- Two of these hang a vacuum gripper below a robot's wrist, one on each side.
- Datum: the gripper's centre line, and the top face of the upper plate.
- Top: a plate 187 mm long and 15 mm thick, with M6 threads in its edge at ±70 mm, 7.5 mm down.
- Bottom: a block 106 mm long, with M6 threads in its side at ±35 mm, 238 mm down. A wider step of that block begins 249 mm down.
- The ejector between them blows out sideways, 25 mm off centre and 163 mm down.
- Thin covers close front and rear and screw to the cheeks' edges with M4.
- An aluminium rib, 8 mm thick, 30 mm wide and 75 mm high, is welded upright to each cheek's outer face, on the centre line from the foot up.
- Load per pair: 40 kg, moved at up to 6 m/s² in any direction.
- Light weight counts, as the arm carries it. 120 a year.

Weight at the end of an arm costs torque on every axis, so this is 10 mm aluminium 6061-T6, laser-cut, drilled, and painted once its rib is welded on.

The outline follows its neighbours: 187 mm wide at the top, narrowing between 118 and 198 mm down to a 107 mm foot. It ends at 248 mm, 1 mm above the block's step, so the screws set the height and not the edge.

Sideways, the pair works as a frame. Each cheek takes half of 240 N over half the 230 mm between screw rows, about 14 N·m. On the foot's section that is under 10 MPa. The thickness comes rather from the M4 threads in the edges, which leave 3 mm of metal on each side.

A 30 mm hole lets the exhaust out. It is at the same place in both cheeks, so one part serves left and right until the rib is welded on. The rib goes on the outer face, and as the hole is off centre, that makes them a left and a right.

The model, in CadQuery:

```python
"""Cheek, lying flat: X runs from the gripper's centre line, and Y is the height above the hall's floor, with the upper plate's top face at 2068."""

import cadquery as cq


def row(count, pitch, middle=0):
    return [middle + (k - (count - 1) / 2) * pitch for k in range(count)]


PITCH = {3: 0.5, 4: 0.7, 5: 0.8, 6: 1, 8: 1.25, 10: 1.5, 12: 1.75, 16: 2}  # ISO 261 coarse
CORE = {3: 2.5, 4: 3.3, 5: 4.2, 6: 5, 8: 6.8, 10: 8.5, 12: 10.2, 16: 14}  # tap drills
CLEAR = {3: 3.4, 4: 4.5, 5: 5.5, 6: 6.6, 8: 9, 10: 11, 12: 13.5, 16: 17.5}  # ISO 273 medium
RUN_OUT = 2  # pitches of drilled hole under a blind thread
WRIST_Z = 2140
WRIST_DROP = 45
ADAPTER_H = 27
HEAD_TOP = WRIST_Z - WRIST_DROP - ADAPTER_H
HEAD_L = 187
HEAD_T = 15
HEAD_SCREWS = row(2, 140)
FOAM_Z = 1730
FOAM_T = 25
TRAY_T = 20
GASKET_T, LID_T = 1, 6
LID_Z = FOAM_Z + FOAM_T + TRAY_T + GASKET_T
MANIFOLD_Z = LID_Z + LID_T + GASKET_T
MANIFOLD_BAR = 36
GALLERY_Y = 25
FOOT_SCREWS, FOOT_SCREW_Z = row(2, 70), 47
SMALL_TAP = 9
CHEEK_T, CHEEK_KNEE, CHEEK_WAIST, CHEEK_FOOT, EXHAUST_D, EXHAUST_AT = 10, 1950, 1870, 107, 30, (GALLERY_Y, 1905)
CHEEK_BOTTOM = MANIFOLD_Z + MANIFOLD_BAR + 1
CHEEK_HOLES = [(y, HEAD_TOP - HEAD_T / 2) for y in HEAD_SCREWS] + [(y, MANIFOLD_Z + FOOT_SCREW_Z) for y in FOOT_SCREWS]
COVER_SCREWS = [(-CHEEK_FOOT / 2, 1848), (-HEAD_L / 2, 2030)]


def tapped(plane, m, depth):
    thread = cq.Workplane(plane).circle(m / 2).extrude(depth)
    core = cq.Workplane(plane).circle(CORE[m] / 2).extrude(depth + RUN_OUT * PITCH[m])
    return thread.union(core)


def make_cheek():
    side = [(CHEEK_FOOT / 2, CHEEK_BOTTOM), (CHEEK_FOOT / 2, CHEEK_WAIST), (HEAD_L / 2, CHEEK_KNEE), (HEAD_L / 2, HEAD_TOP)]
    cheek = (
        cq.Workplane("XY")
        .polyline(side + [(-y, z) for y, z in side[::-1]])
        .close()
        .pushPoints([EXHAUST_AT])
        .circle(EXHAUST_D / 2)
        .pushPoints(CHEEK_HOLES)
        .circle(CLEAR[6] / 2)
        .extrude(CHEEK_T)
    )
    for y, z in COVER_SCREWS:
        screw = tapped(cq.Plane.named("YZ", origin=(y, z, CHEEK_T / 2)), 4, SMALL_TAP)
        cheek = cheek.cut(screw).cut(screw.mirror("YZ"))
    return cheek


result = make_cheek()
```
